We need the bearing housing at the top of a welded mast, where a lifting boom hinges. The boom swings through 82 degrees, slowly, many times a day, outdoors.

The mast's head is two parallel steel plates, each 9.5 mm thick and 120 mm apart over their outer faces. Both end in a round ear of 40 mm radius about the hinge axis. The boom's two cheeks straddle them, 125 mm apart inside, and carry a 40 mm pin. The pin runs in two flanged, self-lubricating bronze bushes, one from each end: 46 mm outside, 33 mm long under a flange of 54 × 2 mm. The flanges also take the side thrust from the cheeks.

The pin loads the hinge with up to about 90 kN, square to its axis. Both bushes must stay in line. Quantity: 150 a year.

Two short rings, one in each plate, could end up out of line after welding. I use one sleeve right through both plates, so both bushes share one bore. It is turned from S355 tube, which welds well to the mast.

The length is 120 mm, flush with the plates. With a 2 mm flange at each end that makes 124 between cheeks 125 apart, which leaves 1 mm of play. The bore is 46 mm for the press fit. Welding draws it in and out of round at both ends, just where the bushes sit, so it is honed right through to 46 H7 after welding, before they are pressed in. An outside diameter of 62 gives an 8 mm wall and a full seat for the 54 mm flange, and leaves almost 9 mm of each ear round it. On the two plates 90 kN gives 90,000 / (2 × 62 × 9.5) = 76 MPa. Chamfers of 0.8 mm inside lead the bushes in.

The part in build123d (millimetres):

```python
"""Pivot boss."""

from functools import cache
from math import atan2, cos, degrees, hypot, radians, sin, tan
from build123d import *

LEAD_IN = 0.8
PIVOT_BOSS_D, PIVOT_BOSS_HALF = 62, 60


def polar(r, angle, about=(0, 0)):
    return (about[0] + r * cos(radians(angle)), about[1] + r * sin(radians(angle)))


def heading(a, b):
    return degrees(atan2(b[1] - a[1], b[0] - a[0]))


def span(a, b):
    return hypot(b[0] - a[0], b[1] - a[1])


def closed(bends):
    """The face inside corners given as (way in, middle, way out), joined by straight lines."""
    edges = []
    for (a, middle, b), (following, _, _) in zip(bends, bends[1:] + bends[:1]):
        if span(a, b) > 1e-6:
            edges.append(Edge.make_three_point_arc(a, middle, b))
        if span(b, following) > 1e-6:
            edges.append(Edge.make_line(b, following))
    face = Face(Wire(edges))
    return face if face.normal_at().Z > 0 else -face


def outline(*corners):
    """A face through corners (x, y) or (x, y, fillet radius)."""
    bends = []
    for k, corner in enumerate(corners):
        at, r = corner[:2], corner[2] if len(corner) > 2 else 0
        back, on = heading(at, corners[k - 1]), heading(at, corners[(k + 1) % len(corners)])
        half = ((on - back + 180) % 360 - 180) / 2
        leg, gap = r / tan(radians(abs(half))), r / sin(radians(abs(half))) - r
        bends.append((polar(leg, back, at), polar(gap, back + half, at), polar(leg, on, at)))
    return closed(bends)


def half_section(*corners):
    """Corners (radius, z) of a piece that is revolved about z."""
    return Plane.XZ * outline(*corners)


def sleeve_section(d, bore, z0, z1, c=LEAD_IN):
    o, i = d / 2, bore / 2
    return half_section((i, z0 + c), (i + c, z0), (o - c, z0), (o, z0 + c), (o, z1 - c), (o - c, z1), (i + c, z1), (i, z1 - c))


@cache
def make_boss(d, bore, length):
    with BuildPart() as part:
        revolve(sleeve_section(d, bore, -length / 2, length / 2))
    return part.part


result = make_boss(PIVOT_BOSS_D, 46, 2 * PIVOT_BOSS_HALF)
```
